- Purpose: ties the two lifting forks of a dredging head to a crawler's chassis. Forty a year.
- Datum: the robot's centreline, with left positive, and the ground.
- Chassis: painted steel with zinc anodes. It has a flat face with six M12 threads at 0 and ±160 mm, at heights of 255 and 315 mm.
- Forks: each has two upright 10 mm plates, centred 193 and 243 mm out, from 340 to 424 mm high. An 8 mm knee, 180 to 188 mm out, reaches down to 232 mm.
- Tracks: inner edges 200 mm out, tops at 300 mm.
- Four hose unions, 25.4 mm over corners, pass through at -20, 25, 70 and 160 mm, 388 mm high.
- Two hose bundles need 70 mm openings at ±75 mm, 278 mm high.
- Load: up to 2.6 kN m about the lower edge, pulling the top forward.
- Works under water, in sludge.

The tracks give the plate its T shape. Below 340 mm it is 376 mm wide, which leaves 12 mm to each belt. Above the belts it widens to 496 mm and reaches behind both plates of each fork.

It is 12 mm 304, laser-cut in one piece with all its holes. The forks and knees are stainless too, so they weld straight to it, and it needs no paint under water. The chassis's zinc anodes guard the painted steel that it is bolted to.

The moment goes mainly into the upper row of screws, 83 mm above the lower edge. The forks and knees pull at the plate's sides, so the middle screws get next to nothing. With the lower row's small share counted, 2.6 kN m comes to about 14.5 kN for each of the two outer ones. An M12 stainless screw of A2-70 carries that: its proof load of 38 kN leaves room for prying too. The holes are 13.5 mm.

The unions get 30 mm holes, so their hexagons pass with 2.3 mm all round. The knees stand 20 mm beside the outer screws, so their load has a short way through the plate.

The model, in build123d:

```python
"""Front plate, drawn lying flat: x runs left from the robot's centreline, y is the height above the ground, and z runs forward from mid-thickness."""

from math import acos, atan2, cos, degrees, dist, hypot, radians, sin
from build123d import *

SIDES = (-1, 1)


def polar(centre, r, angle):
    return centre[0] + r * cos(radians(angle)), centre[1] + r * sin(radians(angle))


NOSE_BOLTS = [(y, z) for y in (-160, 0, 160) for z in (255, 315)]
UNION_Z, UNION_YS = 388, (-20, 25, 70, 160)
HOSE_WAY_Y, HOSE_WAY_Z, HOSE_WAY_D = 75, 278, 70
FRONT_T = 12
FRONT_LOW = 232
FORK_Y, FORK_GAP, FORK_T = 218, 40, 10
FORK_BOTTOM = 340
FORK_TOP = 424
FORK_OUT = FORK_GAP / 2 + FORK_T
CLEAR = {4: 4.5, 5: 5.5, 6: 6.6, 8: 9, 10: 11, 12: 13.5, 16: 16.5, 20: 20.5}


def outline(*corners):
    """A face inside a band laid anticlockwise round circles (x, y, r): r = 0 is a sharp corner, r < 0 a hollow one."""
    runs = []
    for (x0, y0, r0), (x1, y1, r1) in zip(corners, corners[1:] + corners[:1]):
        lean = (r0 - r1) / hypot(x1 - x0, y1 - y0)
        normal = degrees(atan2(y1 - y0, x1 - x0) - acos(round(lean) if abs(lean) > 1 - 1e-9 else lean))
        runs.append((polar((x0, y0), r0, normal), polar((x1, y1), r1, normal), normal))
    with BuildSketch() as sketch:
        with BuildLine():
            for (x, y, r), (_, arrive, before), (leave, end, after) in zip(corners, runs[-1:] + runs[:-1], runs):
                if r:
                    sweep = (after - before) % 360 if r > 0 else -((before - after) % 360)
                    ThreePointArc(arrive, polar((x, y), r, before + sweep / 2), leave)
                if dist(leave, end) > 1e-4:
                    Line(leave, end)
        make_face()
    return sketch.sketch


def sharp(*points):
    return [(x, y, 0) for x, y in points]


def plate(shape, t, *holes):
    """A plate of that outline, t thick about z = 0, with rows of round holes (diameter, centres)."""
    with BuildPart() as part:
        with BuildSketch():
            add(shape)
            for d, centres in holes:
                with Locations(*centres):
                    Circle(d / 2, mode=Mode.SUBTRACT)
        extrude(amount=t / 2, both=True)
    return part.part


wide, narrow = FORK_Y + FORK_OUT, FORK_Y - FORK_OUT
right = [(narrow, FRONT_LOW), (narrow, FORK_BOTTOM), (wide, FORK_BOTTOM), (wide, FORK_TOP)]
shape = outline(*sharp(*right, *[(-y, z) for y, z in right[::-1]]))

result = plate(shape, FRONT_T, (CLEAR[12], NOSE_BOLTS), (30, [(y, UNION_Z) for y in UNION_YS]), (HOSE_WAY_D, [(s * HOSE_WAY_Y, HOSE_WAY_Z) for s in SIDES]))
```
